This part lies on a row of sixteen battery cells, keeps their bars apart and guides the sense wires. The datum is the middle of the cells' top face.

- Cells: 148 x 26.5 at 28 pitch; poles 14 across and 2.6 high, 55 to each side; burst vents 10 x 24 on the centre line. Film wraps the outer 16 of the row's sides.
- Links: 48 x 20 x 2, welded on the poles, 8 apart end to end.
- End terminals: at x ±229.75, y 55, an M5 flange nut (8 across flats, flange 11.8) under a bar at pole height must not turn. The end plates' tops lie 12 below the datum.
- Twenty-one thin wires run to one end, in two bundles.
- A flat cover 0.8 thick, with 2.4 screw heads, goes on top; all must stay within 16.

The cells may vent hot gas. Four per product, 80,000 a year.

So many small features on one plate call for a moulding; PC-ABS V0 is tough and resists flame. The floor is 2 thick. Skirts reach 8 down over the cells and centre it, and stop 16 short of the ends for the film.

Pole windows of 16 leave 1 all round. Partitions 1.5 thick stand between the links, 3.4 higher than their flat ends, so a dropped washer cannot easily bridge two. Two inner walls make a lane over the vents, with a window of 13 x 28 at each, and part the gas from the wires. The wires run outside these walls, tied to ten small bridges.

At each end a post reaches down to the end plate and holds the nut in a hexagon pocket, pressed by 0.06. The long walls and four screw bosses carry the cover at 12, so the heads end at 15.2. Walls are drafted 1 degree, and corners have radii.

The part in FreeCAD (millimetres):

```python
"""Busbar carrier. Lies on the cells at z = 0: pole windows, partitions between the links, two wire lanes with tie bridges, a gas lane, and at each end a post that keeps the terminal's nut from turning."""

import math
import FreeCAD as App
import Part
from FreeCAD import Vector


def corners(u, v, centre=(0, 0)):
    return [(centre[0] + a * u, centre[1] + b * v) for a in (-1, 1) for b in (-1, 1)]


def spaced(count, pitch):
    return [(k - (count - 1) / 2) * pitch for k in range(count)]


FLANGE_NUT = {5: (8, 11.8), 6: (10, 14.2)}  # DIN 6923: across flats, flange
TIE_BAR = 3
DRAFT = 1
ROOT_R = 0.6
CELL_L = 148
CELL_T = 26.5
CELL_H = 127
POLE_PITCH, POLE_D, POLE_H = 110, 14, 2.6
CELLS = 16
PAD_T = 1.5
FILM_T = 0.5
END_WING = 16
CELL_PITCH = CELL_T + PAD_T
ROW_L = CELLS * CELL_PITCH - PAD_T + 2 * FILM_T
TRAY_H = 6
HOLDER_T = 2
HOLDER_SIDE = 1.5
HOLDER_PLAY = 0.2
HOLDER_L, HOLDER_W = ROW_L - 2 * FILM_T, CELL_L + 2 * (HOLDER_PLAY + HOLDER_SIDE)
RAIL = (12, 100, 12)
END_T = 12
END_H = 109
END_X = (ROW_L + END_T) / 2
END_Z = RAIL[2] - TRAY_H
CARRIER_H = 12
CARRIER_SKIRT = 8
VENT_LANE = 22
COVER_SCREWS = corners(6 * CELL_PITCH, VENT_LANE)
WIRE_LANE, LANE_TIES, BRIDGE_T = 33, spaced(5, 108), 1.5
TIE_BRIDGES, BRIDGE_WINDOW = [(x, y) for x in LANE_TIES for y in spaced(2, 2 * WIRE_LANE)], (4, 12, 0.5)
LINK_W = 20
TERMINAL_POST = (11.5, 13.5, 4)
CONTACT_PRESS = 0.06
MIDDLE = ((0, 0),)


def inset(height, draft=DRAFT):
    """How far a drafted side leans in over this height."""
    return abs(height) * math.tan(math.radians(draft))


def placed(shape, at):
    return [shape.translated(Vector(x, y, 0)) for x, y in at]


def outline(z, w, h, r):
    """A rectangle with rounded corners."""
    u, v = w / 2 - r, h / 2 - r
    arcs = [
        Part.ArcOfCircle(Part.Circle(Vector(a * u, b * v, z), Vector(0, 0, 1), r), math.radians(turn), math.radians(turn + 90))
        for a, b, turn in ((1, 1, 0), (-1, 1, 90), (-1, -1, 180), (1, -1, 270))
    ]
    edges = []
    for arc, following in zip(arcs, arcs[1:] + arcs[:1]):
        edges += [arc.toShape(), Part.makeLine(arc.EndPoint, following.StartPoint)]
    return Part.Wire(edges)


def plates(z, w, h, r, height, at=MIDDLE):
    return placed(Part.Face(outline(z, w, h, r)).extrude(Vector(0, 0, height)), at)


def ribs(z, w, h, height, at=MIDDLE):
    """Square-cornered blocks, drafted away from z."""
    s = inset(height)
    rib = Part.makeWedge(-w / 2, 0, -h / 2, -h / 2 + s, -w / 2 + s, w / 2, abs(height), h / 2, h / 2 - s, w / 2 - s)
    rib.rotate(Vector(0, 0, 0), Vector(1, 0, 0), math.copysign(90, height))
    rib.translate(Vector(0, 0, z))
    return placed(rib, at)


def cones(z, d, height, draft, at):
    """Round bosses or cores, drafted away from z."""
    direction = Vector(0, 0, math.copysign(1, height))
    return placed(Part.makeCone(d / 2, d / 2 - inset(height, draft), abs(height), Vector(0, 0, z), direction), at)


def discs(z, d, height, at):
    return placed(Part.makeCylinder(d / 2, height, Vector(0, 0, z)), at)


def hexagon(z, flats, height, at):
    """Two of its flats face along x."""
    r = flats / 2 / math.cos(math.radians(30))
    points = [Vector(r * math.cos(math.radians(a)), r * math.sin(math.radians(a)), z) for a in range(30, 390, 60)]
    return placed(Part.Face(Part.makePolygon(points + points[:1])).extrude(Vector(0, 0, height)), at)


def hollow(z, d, depth, draft, r, at):
    """What a mould's core leaves free: drafted, with a radius round its floor."""
    core = cones(z, d, depth, draft, MIDDLE)[0]
    core = core.makeFillet(r, [e for e in core.Edges if abs(e.CenterOfMass.z - z - depth) < 1e-4])
    return placed(core, at)


def feet(piece, z):
    """The edges round the ribs and bosses that stand on a piece's faces at this height."""
    floors = [f for f in piece.Faces if isinstance(f.Surface, Part.Plane) and abs(f.CenterOfMass.z - z) < 1e-4]
    return [e for f in floors for w in f.Wires if not w.isSame(f.OuterWire) for e in w.Edges]


def holder_channel(z, height, short=END_WING):
    """A floor with two drafted walls along it, which take the cells between them and stop short of its ends."""
    foot = CELL_L / 2 + HOLDER_PLAY
    lip = foot + inset(height)
    walls = ribs(z, HOLDER_L - 2 * short, HOLDER_W, height)[0]
    floor = Part.makeBox(HOLDER_L, HOLDER_W, HOLDER_T, Vector(-HOLDER_L / 2, -HOLDER_W / 2, z if height < 0 else z - HOLDER_T))
    points = [Vector(-HOLDER_L, y, h) for y, h in ((-lip, z + height), (-foot, z), (foot, z), (lip, z + height))]
    room = Part.Face(Part.makePolygon(points + points[:1])).extrude(Vector(2 * HOLDER_L, 0, 0))
    room = room.makeFillet(ROOT_R, [e for e in room.Edges if e.Length > HOLDER_L and abs(e.CenterOfMass.z - z) < 1e-4])
    return walls.fuse(floor).cut(room).removeSplitter()


cells, pole, (flats, flange) = spaced(CELLS, CELL_PITCH), POLE_PITCH / 2, FLANGE_NUT[5]
posts, post_foot = [(-END_X, pole), (END_X, pole)], END_Z + END_H - CELL_H
partitions = [(x, -pole) for x in spaced(CELLS // 2 - 1, 2 * CELL_PITCH)] + [(x, pole) for x in spaced(CELLS // 2, 2 * CELL_PITCH)]

carrier = holder_channel(0, -CARRIER_SKIRT).fuse(holder_channel(HOLDER_T, CARRIER_H - HOLDER_T))
carrier = carrier.fuse(plates(0, 2 * END_X + 16, 18, 3, HOLDER_T, [(0, pole)])[0]).removeSplitter()

standing = ribs(HOLDER_T, HOLDER_L - 4, HOLDER_SIDE, CARRIER_H - HOLDER_T, [(0, -VENT_LANE), (0, VENT_LANE)])
standing += ribs(HOLDER_T, HOLDER_SIDE, LINK_W + 2, 6, partitions)
standing += cones(HOLDER_T, 6.4, CARRIER_H - HOLDER_T, DRAFT, COVER_SCREWS)
post_w, post_h, post_r = TERMINAL_POST
lean = inset(post_foot)
post = Part.makeLoft([outline(0, post_w, post_h, post_r), outline(post_foot, post_w - 2 * lean, post_h - 2 * lean, post_r - lean)], True, True)
standing += placed(post, posts)
carrier = carrier.multiFuse(standing).removeSplitter()
carrier = carrier.makeFillet(ROOT_R, feet(carrier, 0) + feet(carrier, HOLDER_T))

carrier = carrier.cut(cones(CARRIER_H, 2.3, HOLDER_T - CARRIER_H, DRAFT / 2, COVER_SCREWS))
carrier = carrier.cut(discs(POLE_H - 1, flange + 0.4, 1, posts))
carrier = carrier.cut(hexagon(POLE_H, flats - CONTACT_PRESS, -5, posts))
carrier = carrier.cut(hollow(POLE_H, 7, post_foot + HOLDER_T - POLE_H, DRAFT, ROOT_R, posts))

windows = discs(0, POLE_D + 2, HOLDER_T, [(x, y) for x in cells for y in (-pole, pole)])
windows += plates(0, 13, 28, 3, HOLDER_T, [(x, 0) for x in cells])
windows += plates(0, *BRIDGE_WINDOW, HOLDER_T, TIE_BRIDGES)
carrier = carrier.cut(windows)

bridge_l = BRIDGE_WINDOW[0] + 4
bridge = Part.makeBox(bridge_l, TIE_BAR, BRIDGE_T, Vector(-bridge_l / 2, -TIE_BAR / 2, HOLDER_T))
carrier = carrier.multiFuse(placed(bridge, TIE_BRIDGES)).removeSplitter()

result = carrier
Part.show(result)
```
